- Front guard of a panel gripper that rides on a robot's lift. Air hoses loop in the space behind it.
- **Datum:** the gripper's centre line and the lower edge of a parallel back plate, 336 mm wide and 474 mm high. The guard should cover that plate.
- **Mounts:** six posts, 35 mm long and 12.7 mm in diameter, with M5 threads. They stand at ±144 mm across, at heights of 22, 124 and 460 mm.
- **Moving head:** passes through the guard and slides 50 mm forward. In the guard's plane it reaches ±56 mm across, its hoses ±62 mm, and its top is at 240 mm. It also extends below the lower edge.
- **Loads:** knocks from a 1.3 kg panel, and quick starts and stops of the lift.
- Every kilogram here loads the lift's belt twice. One a year.

The guard takes knocks but carries no steady load, so toughness and low weight decide the material. In 5 mm polycarbonate it weighs about 0.71 kg. The same plate in aluminium would weigh 1.6 kg, and the lift would feel the difference twice.

The outline follows the back plate at 336 × 474 mm. Because the head extends below the lower edge, the opening is a notch and not a closed window, so the guard can be fitted or removed with the head in place.

The notch is 160 mm wide, which leaves 18 mm beyond the hoses on each side. It is 252 mm high and ends 12 mm above the head. Its upper corners have a 20 mm radius, because a sharp corner in polycarbonate could start a crack.

Six 5.5 mm holes take the post screws. The flat part is routed from sheet in one set-up.

The model, in CadQuery:

```python
"""Grip face. x runs across from the centre line, y is up; the back plate's lower edge, the datum for heights, is at y = 398."""

import cadquery as cq

SIDES = (-1, 1)
CLEAR = {3: 3.4, 4: 4.5, 5: 5.5, 6: 6.6, 8: 9, 10: 11}
GRIP_HALF = 168
GRIP_Z = (398, 872)
GRIP_T = 5
GRIP_POSTS = [(s * 144, z) for z in (420, 522, 858) for s in SIDES]
GRIP_NOTCH = (160, 650)

plate = (
    cq.Workplane("XY", origin=(0, GRIP_Z[0], 0))
    .box(2 * GRIP_HALF, GRIP_Z[1] - GRIP_Z[0], GRIP_T, centered=(True, False, False))
    .edges("|Z")
    .fillet(2)
    .faces(">Z")
    .workplane(origin=(0, 0, 0))
    .pushPoints(GRIP_POSTS)
    .hole(CLEAR[5])
)

notch = (
    cq.Workplane("XY", origin=(0, GRIP_Z[0], 0))
    .box(GRIP_NOTCH[0], 2 * (GRIP_NOTCH[1] - GRIP_Z[0]), GRIP_T, centered=(True, True, False))
    .edges("|Z")
    .fillet(20)
)  # for the head

result = plate.cut(notch)
```
